We need the hollow spindle of an indexing head: 81 Nm, 50 rpm, oil round the journal and coolant at the nose. Positions are in mm ahead of the head's rear face.

- Nose: takes 5C collets (31.75 body, 10° a side, 3.2 keyway) and 2 3/16-10 chucks. Run-out at the collet seat 0.015 at most.
- Bearing: a ground iron bore, 62 at 148.5, narrowing 1:20 to 91, with 0.008 play. A 2 mm bronze thrust washer lies ahead, then a cover that seals on 71, up to 171.
- Worm wheel: 52 bore, from 70 to 91, with a 2 mm ring ahead of it and a 16 x 7 x 20 low key. Behind it a shield and an M50 x 1.5 nut, from 54 to 62.5, locked by a 7.7 mm tongue.
- Closer: a 36 drawtube inside pulls the collet with 5 kN. Its thrust ring, 44 bore, pushes forward at 50.5. At 45 a 4 mm detent pin reaches from the ring through the spindle's wall to the drawtube, and 30° round from it a screw's 3.05 mm dog holds the ring to the spindle.

Yearly need: 1,200.

The journal runs straight on iron, so it needs a hard skin and a true shape. I turn the spindle from 31CrMoV9, nitride it 0.4 mm deep, which distorts little, and grind it.

Diameters grow from the tail forward: 44, M50, 52, then the taper and a 71 mm collar. Wheel, ring and nut can therefore go on from the rear. The collar's back face takes thrust and its rim is the seal's track.

The 36.2 mm bore lets the drawtube slide. It also leaves little wall for a key, hence the low key: its seat stops 3.2 mm short of the bore. Torque puts 81,000 / 26 = 3.1 kN on a flank 20 x 3.4 mm, or 45 MPa.

The draw force closes between thrust ring and collet seat. At the nut thread's relief, 47.6 mm outside, it gives 5,000 / 750 = 7 MPa. A cross hole at 140 mm, tapped 10-32, takes the screw that keys the collet.

The model, in build123d:

```python
"""Spindle."""

from collections import namedtuple
from math import radians, tan
from build123d import *

Thread = namedtuple("Thread", "d pitch drill")
UNF_10 = Thread(4.83, 0.794, 4.1)
NUT_THREAD = Thread(50, 1.5, 48.4)
NOSE_THREAD = Thread(55.56, 2.54, 52.9)  # 2 3/16-10 chuck nose
Groove = namedtuple("Groove", "d z width")
BOSS_S = 148.5
JOURNAL_D = 62
JOURNAL_TAPER = 1 / 20
CHAMBER_S = 91
COLLET_D, MOUTH_D, COLLET_ANGLE, COLLET_KEY_S = 31.76, 37.3, 10, 140  # 5C seat
NOSE_S, COLLAR_S, COLLAR_D = 201.4, 172, 71
TAIL_S, TAIL_D, SEAT_S, SEAT_D, SEAT_PRESS = 41, 44, 63, 52, 0.015
FIT, JOURNAL_FIT, END_PLAY, FITTING_T, WASHER_T = 0.04, 0.008, 0.01, 2, 2
HUB_S, FLANGE_S = CHAMBER_S - END_PLAY, BOSS_S + WASHER_T
SHOULDER_S = HUB_S + FITTING_T
TAPER_S = NOSE_S - (MOUTH_D - COLLET_D) / 2 / tan(radians(COLLET_ANGLE))
KEY_S, KEY_SIZE, KEY_FLOOR = 80.5, (20, 16, 7), 21.3  # DIN 6885-3 low key for a hollow 52 shaft
KEYSEAT, PAWL_SLOT, PAWL_FLOOR = (24, KEY_SIZE[1], 2), (16, 8, 3.5), 22.3  # length, width, corner
NUT_RELIEF = Groove(47.6, SEAT_S - 3, 3)
NOSE_RELIEF = Groove(52, 176, 5)
TUBE_D = 36
TUBE_ENDS = (3, 133)
RING_S = 50.5
TUBE_BORE, BORE_STEP_S = TUBE_D + 0.2, TUBE_ENDS[1] + 2
DETENT_S = 45
DETENT_HOLE = 4.3
RING_SCREW_TURN, DOG_HOLE = 30, 3.2
X = Vector(1, 0, 0)
Z = Vector(0, 0, 1)
ON_BASE = (Align.CENTER, Align.CENTER, Align.MIN)


def journal_d(station):
    return JOURNAL_D - (BOSS_S - station) * JOURNAL_TAPER


Tapped = namedtuple("Tapped", "places way thread length depth")
COLLET_KEY_TAP = Tapped([(JOURNAL_D / 2, 0, COLLET_KEY_S)], -X, UNF_10, 17, 18.5)
RING_SCREW_WAY = X.rotate(Axis.Z, RING_SCREW_TURN)
DOG_AT = RING_SCREW_WAY * TAIL_D / 2 + Z * DETENT_S


def outline(points, plane=Plane.XY):
    """A sketch through corners (u, v) or (u, v, radius)."""
    with BuildSketch(plane) as sketch:
        with BuildLine():
            Polyline([p[:2] for p in points], close=True)
        make_face()
        for u, v, radius in (p for p in points if len(p) == 3):
            fillet(sketch.vertices().sort_by_distance((u, v, 0))[0], radius)
    return sketch.sketch


def turned(*points, plane=Plane.XZ):
    """Revolves a half section through corners (diameter, z) or (diameter, z, chamfer)."""
    with BuildSketch(plane) as section:
        add(outline([(p[0] / 2, p[1]) for p in points]))
        for d, z, size in (p for p in points if len(p) == 3):
            chamfer(section.vertices().sort_by_distance((d / 2, z, 0))[0], size)
    revolve(section.sketch, Axis(plane.origin, plane.y_dir))


def ring(outer, bore, length, at=(0, 0, 0), mode=Mode.ADD):
    with BuildSketch(Plane(at)) as section:
        Circle(outer / 2)
        Circle(bore / 2, mode=Mode.SUBTRACT)
    extrude(section.sketch, length, mode=mode)


def grooves(*cuts, x=0):
    for cut in cuts:
        ring(cut.d + 10, cut.d, cut.width, (x, 0, cut.z), Mode.SUBTRACT)


def holes(places, way, d, depth, mode=Mode.SUBTRACT):
    with Locations([Plane(place, z_dir=way) for place in places]):
        Cylinder(d / 2, depth, align=ON_BASE, mode=mode)


def tapped(*taps):
    for tap in taps:
        (d, _, core), length, depth = tap[2:]
        with BuildPart() as hole:
            turned((0, 0), (d, 0), (d, length), (core, length), (core, depth), (0, depth + 0.18 * core))
        with Locations([Plane(place, z_dir=tap.way) for place in tap.places]):
            add(hole.part, mode=Mode.SUBTRACT)


bore, step, seat = TUBE_BORE, BORE_STEP_S, SEAT_D + SEAT_PRESS
with BuildPart() as spindle:
    turned((bore, TAIL_S, 0.5), (TAIL_D - FIT, TAIL_S, 0.5), (TAIL_D - FIT, RING_S), (NUT_THREAD.d, RING_S, 1),
           (NUT_THREAD.d, SEAT_S), (seat, SEAT_S, 0.8), (seat, SHOULDER_S),
           *[(journal_d(station) - JOURNAL_FIT, station) for station in (SHOULDER_S, FLANGE_S)],
           (COLLAR_D, FLANGE_S, 0.5), (COLLAR_D, COLLAR_S, 0.8), (NOSE_THREAD.d, COLLAR_S),
           (NOSE_THREAD.d, NOSE_S, 1), (MOUTH_D, NOSE_S), (COLLET_D, TAPER_S), (COLLET_D, step), (bore, step))
    grooves(NUT_RELIEF, NOSE_RELIEF)
    for floor, station, size in (KEY_FLOOR, KEY_S, KEYSEAT), (PAWL_FLOOR, RING_S, PAWL_SLOT):
        with BuildSketch(Plane.YZ.offset(floor)), Locations((0, station)):
            RectangleRounded(*size, rotation=90)
        extrude(amount=KEY_SIZE[2], mode=Mode.SUBTRACT)
    holes([(0, 0, DETENT_S)], X, DETENT_HOLE, TAIL_D)
    holes([DOG_AT], -RING_SCREW_WAY, DOG_HOLE, TAIL_D / 2)
    tapped(COLLET_KEY_TAP)

result = spindle.part
```
